- Insulates the inner end of a whip antenna's stud from the metal hub that it passes through.
- Datum: the stud's axis. The stud is M8 and live at 136 MHz, with about 0.5 W on each whip.
- The hub's wall is 5.3 mm thick there, with a 14 mm hole and a flat spot face of 20 mm diameter on the inside.
- Another insulator fills the hole from outside and ends 0.5 mm short of the spot face.
- An M8 lock nut, 13 mm across flats, draws the stud tight against this part.
- The nut must stay clear of the hub at every point.
- Vacuum, with no outside light. Four a year.

The nut pulls against the hub through this ring, so it must insulate and bear bending. Acetal insulates and turns cleanly, but it is too weak here. The four are therefore of glass-epoxy laminate (G10), cut from 2.5 mm sheet.

At 19 mm outside it fits the 20 mm spot face with 0.5 mm all round. It bears on the metal from 7 to 9.5 mm radius, 130 mm² in all, and only there, as the outer insulator ends short of it.

The nut presses inside the 14 mm hole, at 5.4 mm mean radius, and so dishes the ring over the hole's edge with a lever of 1.6 mm. A pull of 1 kN, which takes only 1.6 N m beyond the lock nut's running torque, stresses the bore to 3 × 1000 × 1.6 / (π × 2.5² × 4.05 × ln(9.5 / 4.05)) = 71 MPa. Acetal yields at about 65 MPa and creeps well below that; G10 bears over 250 MPa along its sheet. The nut is to be tightened no further than that.

The nut's corners reach 7.5 mm radius. From there the surface path to the hub is 2 mm across the face and 2.5 mm down the edge. Toward the hub's foot, though, the spot face is sunk 2.5 mm, and its wall stands 0.5 mm from the ring's edge. The shortest way is there, 2 mm across the face and 0.5 mm over the gap, still ample for a few volts. The 8.1 mm bore slips over the stud.

The part in CadQuery (millimetres):

```python
"""Whip washer."""

import cadquery as cq

FEED_SEAT = -6.8
FEED_WASHER_D = 19
FEED_WASHER_T = 2.5  # G10 sheet: acetal would yield under the nut
FEED_STUD_D = 8

FEED_BORE_R = FEED_STUD_D / 2 + 0.05
FEED_NUT_Z = FEED_SEAT - FEED_WASHER_T


def make_whip_washer():
    return (
        cq.Workplane("XY", origin=(0, 0, FEED_NUT_Z))
        .circle(FEED_WASHER_D / 2)
        .circle(FEED_BORE_R)
        .extrude(FEED_WASHER_T)
    )


result = make_whip_washer()
```
